- Drives a flat belt 16 mm wide and 3 mm thick. Two feed cardboard blanks, two carry cases away.
- Shaft: 16 mm, plain, turning in a bush in a side plate. The bush's flange stands 1 mm proud of the plate.
- Belt: its middle must run 10 mm from the plate's face, and it has no side guides.
- On the take-away the motor turns at 420 rpm, and the belt's surface must run at about 1 m/s.
- Torque: up to 16 N m at the blank feed's peak, reversing when it stops.
- The pulley must come off the shaft for a belt change.
- Dusty, dry. 48 a year.

Speed gives the diameter. At 7 turns a second, a 40 mm pulley under a 3 mm belt, whose middle runs on 43 mm, moves the belt at π × 43 × 7 = 950 mm/s.

Nothing else guides the belt, so the rim is crowned. It is 40 mm over a land in the middle and falls by 0.6 mm in diameter toward each side. The land is centred 8.75 mm from the pulley's end, which puts the belt right once the pulley sits just clear of the bush.

A 32 mm hub extends beyond the rim and takes a 5 mm cross pin. At 16 N m the pin presses on the hub's 8 mm walls with about 670 N a side, or 17 N/mm². Aluminium 6061 bears that easily, and the pin drives out for a belt change.

All of it is turned in line with the 16 mm bore, then cross-drilled.

The bore is plain, so without the cross pin nothing would turn the pulley with its shaft. The pin's 5 mm hole runs right through the hub, square to the bore and 25 mm from the rim's end, which is the middle of the 14 mm that stand beyond the rim.

The model, in CadQuery:

```python
"""Feed pulley. Its rim's end lies on z = 0, 1.2 mm from the plate's face, and its hub points along +z."""

import cadquery as cq

SPINDLE = 16
FEED_PULLEY = 40
PULLEY_HUB = 32
CROWN = 0.3  # ISO 22: it keeps the flat belts in the middle of their pulleys and idlers
PULLEY_RIM = FEED_PULLEY - 2 * CROWN
FEED_PULLEY_SECTION = [(SPINDLE, 0), (PULLEY_RIM - 1, 0), (PULLEY_RIM, 0.5), (FEED_PULLEY, 5.5), (FEED_PULLEY, 12), (PULLEY_RIM, 18), (PULLEY_HUB, 18), (PULLEY_HUB, 31.5), (PULLEY_HUB - 1, 32), (SPINDLE, 32)]


def turned(points):
    """Revolves a half section of (diameter, z) corners about z."""
    return cq.Workplane("XZ").polyline([(d / 2, z) for d, z in points]).close().revolve(360, (0, 0), (0, 1))


cross_hole = cq.Workplane("YZ", origin=(0, 0, 25)).circle(5 / 2).extrude(PULLEY_HUB, both=True)  # for the cross pin, right through the hub

result = turned(FEED_PULLEY_SECTION).cut(cross_hole)
```
